- Carries a piston's thrust out through the slot of an air cylinder to a load carriage beside it.
- Datum: barrel middle; lengths from the yoke's own middle.
- Barrel: 32 mm bore, axis 5.5 up; slot throat 4.6 mm wide at 22.5 to 23.2 up; below it the inner strip's seat widens to 9.6 mm at 20.8 up; above it the slot is 5.3 mm wide, and 7.3 mm from 25.8 up; top face at 26.
- Inner strip, 9.6 mm wide: passes at 15 to 18.3 up. Cover band, 7 mm wide: passes at 30.3 up. Both return to the slot by 45 mm from the middle.
- Piston heads: 13.85 mm spigots on the bore axis, 3 mm cross pins at ±18.5; a 12 × 10 mm magnet between them.
- Carriage: two M5 cross bolts 35 mm apart, 34.5 up; its inner edge is 13 mm to one side.
- Load plates on top: M5 on 55 × 16 mm, no higher than 39.
- Band ramps, which part the two bands at the neck's ends: one M2 screw each, 23.9 up.
- End wipers on the yoke's end faces: two M3 screws each, 17 mm apart, 35 up, entering 3.5 mm.
- Wear strips on the barrel's top face: 2 mm wide, 1.65 mm high, 10.4 mm to each side.
- Thrust: 440 N, reversing for 5 million strokes; 643 N stalled.
- 1,500 a year.

Reversing thrust through a narrow neck decides this part. The slot allows a neck 4 mm thick, with 0.3 mm a side at the throat. It is 34 mm long, and beyond that it is cut away so both bands can return to the slot.

Shear when stalled is only 643 / 108 = 6.0 MPa, even where an M2 hole, with 6 mm of thread and 1 mm more of core, enters each end of the neck. The floor between neck and cover band is 1.7 mm thick, however, and with it I estimate a peak of 59 MPa at 440 N and 86 MPa stalled. That calls for 6061-T6, with a fatigue limit near 97 MPa. The neck's upper roots and the floor's corners are rounded 1.5 mm, its lower roots 0.8 mm and its cut ends 0.5 mm. Life is to be tested.

The section is constant, so it is extruded and then milled and drilled. It is 71 mm long and 25 mm wide, 0.5 mm clear of the carriage. The body stays at least 0.4 mm clear of the round bore, so only the piston heads touch it. Two grooves underneath take wear strips.

The M3 holes in the end faces run toward the M5 threads behind them: with 5.5 mm of core, their drill points would break 0.4 mm into those threads. The M3 screws enter only 3.5 mm, so these holes have 4 mm of thread, cut with a bottoming tap, and 4.8 mm of core, which leaves a wall of 0.3 mm.

CAD program (FreeCAD, mm):

```python
"""Yoke."""

import math
import FreeCAD as App
import Part
from FreeCAD import Vector

SIZE = 52
TOP = 39  # top of yoke and carriage
BORE_Z = 5.5
M2 = (2, 0.4, 1.6)
M3 = (3, 0.5, 2.5)
M5 = (5, 0.8, 4.2)
M5_CLEAR = 5.5
DRILL_POINT = 140
LEAD_IN = 0.4
MOUTH_BREAK = 0.2
YOKE_L = 71
YOKE_W = 25
YOKE_Z = 26.5
YOKE_END = YOKE_L / 2
TOP_RELIEF_W, TOP_RELIEF, LINE_W, LINE_DEPTH = 9, 0.4, 0.6, 0.3
HOLE_PITCH, INNER_PITCH, YOKE_THREAD, YOKE_CORE = 55, 16, 9, 10.3
BOLT_PITCH, BOLT_Z = 35, TOP - 4.5
WIPER_SCREW_Y, WIPER_SCREW_Z = 8.5, 35
WIPER_THREAD, WIPER_CORE = 4, 4.8  # the drill's point stays short of the M5 threads behind
NECK_W, NECK_END, BODY_D, BODY_W, BODY_Z = 4, 17, 31, 24, -7.5
HAUNCH = [(NECK_W / 2, 22.2), (5.2, 20)]  # the neck's root fills the seat that the strip has left
BAND_WAY_W, BAND_WAY_Z, ROOM_R = 7.8, (28.2, 30.8), 2.6
NECK_R, HAUNCH_R, NECK_END_R = 1.5, 0.8, 0.5
STRIP_WAY = [(5.1, 14.6), (5.1, 17.2), (2.3, 20.4)]
CORE_D, STEM_D, STEM_SEAT = 12.4, 14, 14
WEAR_Y = 10.4
WEAR_W = 2
WEAR_Z = 27.8
WEAR_PLAY = 0.3
HEAD_PIN_X = 18.5
HEAD_PIN_D = 3
RAMP_SCREW_Z = 23.9
RAMP_THREAD = 6


def both_sides(half):
    """A closed outline from its half on the +y side."""
    return [*half, *((-y, z) for y, z in reversed(half) if y)]


def bar(outline):
    """A bar over the yoke's whole length, from its (y, z) outline."""
    points = [Vector(-YOKE_END, y, z) for y, z in outline]
    return Part.Face(Part.makePolygon(points + points[:1])).extrude(Vector(YOKE_L, 0, 0))


def drilled(piece, at, way, *steps, point=True):
    """Takes a stepped hole out of the piece: steps are (diameter, depth), and the last ends in the drill's point."""
    at, way = Vector(*at), Vector(*way)
    for d, depth in steps:
        piece = piece.cut(Part.makeCylinder(d / 2, depth, at, way))
    if point:
        height = d / 2 / math.tan(math.radians(DRILL_POINT / 2))
        piece = piece.cut(Part.makeCone(d / 2, 0, height, at + way * depth, way))
    return piece


def countersunk(piece, at, way, d, size=LEAD_IN):
    """A 45 degree lead-in at the mouth of a hole."""
    return piece.cut(Part.makeCone(d / 2 + size, d / 2 - 0.1, size + 0.1, Vector(*at), Vector(*way)))


def yoke_top():
    """The upper edge of yoke and wiper, with its shallow relief, from the middle outward."""
    return [(TOP_RELIEF_W / 2 - TOP_RELIEF, TOP - TOP_RELIEF), (TOP_RELIEF_W / 2, TOP), (YOKE_W / 2 - LINE_DEPTH, TOP), (YOKE_W / 2, TOP - LINE_DEPTH)]


def yoke_bar():
    w, groove = YOKE_W / 2, (WEAR_W + WEAR_PLAY) / 2
    half = [*yoke_top(), (w, BOLT_Z + LINE_W / 2), (w - LINE_DEPTH, BOLT_Z), (w, BOLT_Z - LINE_W / 2), (w, YOKE_Z), (WEAR_Y + groove, YOKE_Z),
            (WEAR_Y + groove, WEAR_Z), (WEAR_Y - groove, WEAR_Z), (WEAR_Y - groove, YOKE_Z), (NECK_W / 2, YOKE_Z), *HAUNCH, (HAUNCH[-1][0], BORE_Z)]
    axis_start, along = Vector(-YOKE_END, 0, BORE_Z), Vector(1, 0, 0)
    # Piston body
    body = Part.makeCylinder(BODY_D / 2, YOKE_L, axis_start, along)
    body = body.common(Part.makeBox(YOKE_L, BODY_W, SIZE, Vector(-YOKE_END, -BODY_W / 2, BODY_Z)))
    body = body.fuse(bar(both_sides(half))).removeSplitter()
    # A fine line runs through each row of threads
    for y in (-INNER_PITCH / 2, INNER_PITCH / 2):
        body = body.cut(bar([(y + LINE_W / 2, TOP), (y - LINE_W / 2, TOP), (y, TOP - LINE_DEPTH)]))
    # The core hole and the ways of both bands
    body = body.cut(Part.makeCylinder(CORE_D / 2, YOKE_L, axis_start, along))
    body = body.cut(bar(both_sides(STRIP_WAY)))
    body = body.cut(Part.makeBox(YOKE_L, BAND_WAY_W, BAND_WAY_Z[1] - BAND_WAY_Z[0], Vector(-YOKE_END, -BAND_WAY_W / 2, BAND_WAY_Z[0])))
    body = body.removeSplitter()
    # The thrust reverses through the neck at every stroke: its roots and the floor of the cover band's way are rounded
    for (y, z), radius in (((NECK_W / 2, YOKE_Z), NECK_R), ((BAND_WAY_W / 2, BAND_WAY_Z[0]), NECK_R), (HAUNCH[0], HAUNCH_R)):
        edges = [e for e in body.Edges
                 if any(e.CenterOfMass.distanceToPoint(Vector(0, side * y, z)) < 0.01 for side in (-1, 1))]
        body = body.makeFillet(radius, edges)
    return body


yoke = yoke_bar()
for end in (-1, 1):
    # The neck is cut back so that the bands can reach the slot, and its ends are blended into the walls
    room = Part.makeBox(YOKE_END - NECK_END, 2 * STRIP_WAY[0][0], BAND_WAY_Z[1] - STRIP_WAY[0][1],
                        Vector(min(end * NECK_END, end * YOKE_END), -STRIP_WAY[0][0], STRIP_WAY[0][1]))
    room_middle = end * (NECK_END + YOKE_END) / 2
    room = room.makeFillet(ROOM_R, [e for e in room.Edges if abs(e.CenterOfMass.x - room_middle) < 0.01])
    room = room.makeFillet(NECK_END_R, [e for e in room.Edges if abs(e.CenterOfMass.x - end * NECK_END) < 0.01])
    yoke = yoke.cut(room).removeSplitter()
    yoke = drilled(yoke, (end * NECK_END, 0, RAMP_SCREW_Z), (-end, 0, 0), (M2[0], RAMP_THREAD), (M2[2], RAMP_THREAD + 1))
    # The piston head's seat and pin
    yoke = drilled(yoke, (end * HEAD_PIN_X, -BODY_W / 2, BORE_Z), (0, 1, 0), (HEAD_PIN_D, BODY_W), point=False)
    yoke = drilled(yoke, (end * YOKE_END, 0, BORE_Z), (-end, 0, 0), (STEM_D, STEM_SEAT), point=False)
    yoke = countersunk(yoke, (end * YOKE_END, 0, BORE_Z), (-end, 0, 0), STEM_D)
    for side in (-1, 1):
        yoke = drilled(yoke, (end * YOKE_END, side * WIPER_SCREW_Y, WIPER_SCREW_Z), (-end, 0, 0), (M3[0], WIPER_THREAD), (M3[2], WIPER_CORE))
        yoke = drilled(yoke, (end * HOLE_PITCH / 2, side * INNER_PITCH / 2, TOP), (0, 0, -1), (M5[0], YOKE_THREAD), (M5[2], YOKE_CORE))
        yoke = countersunk(yoke, (end * HOLE_PITCH / 2, side * INNER_PITCH / 2, TOP), (0, 0, -1), M5[0], MOUTH_BREAK)
# The carriage's two bolts take the outer holes; the middle one stays free
for x in (-BOLT_PITCH / 2, 0, BOLT_PITCH / 2):
    yoke = drilled(yoke, (x, -YOKE_W / 2, BOLT_Z), (0, 1, 0), (M5_CLEAR, YOKE_W), point=False)

result = yoke.removeSplitter()
Part.show(result)
```
